Pulling a gripper shut is this part's job: it links a 20 mm air piston to a cup in front and a sensor flag behind. Positions run rearward from the cup's rear face, with the piston fully back. The cup has an M4 thread 7 mm deep.

A guide with a 6 mm bore and O-ring lies at 3 to 14 mm, and another at 36.5 to 45.5 mm. The piston, with an M8 × 1 bore, fills 19.5 to 34 mm and is fitted from the front. The flag clamps a 6 mm diameter at 57 to 64 mm.

The stroke is 5 mm forward. The pull reaches 291 N, and the push 191 N. Nothing that moves between the guides may come closer than 0.5 mm to the rear one. Output is 300 a year.

The rod needs one smooth diameter for both guides, so I turn it from stainless 303 and grind it to 5.97 mm. From the cup to the flag's end the rod is 64 mm long, with a 6 mm M4 nose in front.

The piston screws onto 10.5 mm of M8 × 1 and stops against a 10 mm collar behind it. When the gripper closes, the piston pushes on this collar, so the thread carries only the weaker opening force. The bearing pressure is 291/28 = 10 MPa. A collar 2 mm thick ends at 36 mm and leaves the required 0.5 mm to the rear guide.

Both threads end in a turned relief, so the cup and the piston seat squarely. The weakest section is the 3 mm relief behind the M4 thread, where 291 N gives 41 MPa. Chamfered ends protect the O-rings during fitting.

CAD program (CadQuery, mm):

```python
"""Piston rod. Z runs rearward, and z = 0 lies 0.5 mm behind the cup's rear face: a position in the brief is z + 0.5."""

import cadquery as cq

EDGE = 0.5  # chamfer on outer edges
LEAD = 0.3  # lead-in of small seats
HOUSING_L = 49
ADAPTER_L = 20
CLAMP_L = 18
CLAMP_X = HOUSING_L + ADAPTER_L
CYLINDER_X = CLAMP_X + CLAMP_L
BORE_END = 39
ROD_D, ROD_PLAY = 6, 0.03
OVERTRAVEL = 0.5  # left to the piston at each end, so that the jaws end the stroke
GRIP_PISTON_L = 8
GRIP_PISTON_THREAD = 12
ROD_COLLAR_D, ROD_COLLAR_T, ROD_NOSE, ROD_RELIEF = 10, 2, 6, 1.5
REAR_FLANGE_T = 3
GRIP_PISTON_X = BORE_END - REAR_FLANGE_T - OVERTRAVEL - ROD_COLLAR_T - GRIP_PISTON_L
FLAG_X = 56.5
FLAG_T = 7
CUP_X = 59
CUP_L = 27.5
ROD_SHOULDER_X = CUP_X + CUP_L


def half_section(outside):
    """The half section of a turned piece, from its outside as (diameter, z)."""
    points = [(0, outside[0][1]), *[(d / 2, z) for d, z in outside], (0, outside[-1][1])]
    return cq.Workplane("XZ").polyline(points).close()


def barrel(d, start, end, lead=LEAD):
    """One diameter, chamfered at both ends."""
    return [(d - 2 * lead, start), (d, start + lead), (d, end - lead), (d - 2 * lead, end)]


def groove(inner, outer, start, width):
    return (
        cq.Workplane("XZ")
        .moveTo(inner / 2, start)
        .rect((outer - inner) / 2, width, centered=False)
        .revolve(360, (0, 0, 0), (0, 1, 0))
    )


ROD_RUN_D = ROD_D - ROD_PLAY
ROD_FRONT = ROD_SHOULDER_X - CYLINDER_X
ROD_COLLAR_X = GRIP_PISTON_X + GRIP_PISTON_L
ROD_THREAD_X = ROD_COLLAR_X - GRIP_PISTON_THREAD
PISTON_ROD = [  # (diameter, z), from the M4 nose rearward
    *barrel(4, ROD_FRONT - ROD_NOSE, ROD_FRONT, EDGE)[:2], (4, ROD_FRONT),
    *barrel(ROD_RUN_D, ROD_FRONT, ROD_THREAD_X)[:2], (ROD_RUN_D, ROD_THREAD_X),
    (8, ROD_THREAD_X + (8 - ROD_RUN_D) / 2), (8, ROD_COLLAR_X),
    (ROD_COLLAR_D, ROD_COLLAR_X), (ROD_COLLAR_D, ROD_COLLAR_X + ROD_COLLAR_T),
    (ROD_RUN_D, ROD_COLLAR_X + ROD_COLLAR_T), *barrel(ROD_RUN_D, 0, FLAG_X + FLAG_T, EDGE)[2:]]
ROD_RELIEFS = [(3, ROD_FRONT - ROD_RELIEF, ROD_RELIEF), (6.6, ROD_COLLAR_X - ROD_RELIEF, ROD_RELIEF)]

rod = half_section(PISTON_ROD).revolve(360, (0, 0, 0), (0, 1, 0))
for floor, start, width in ROD_RELIEFS:
    rod = rod.cut(groove(floor, ROD_COLLAR_D, start, width))

result = rod
```
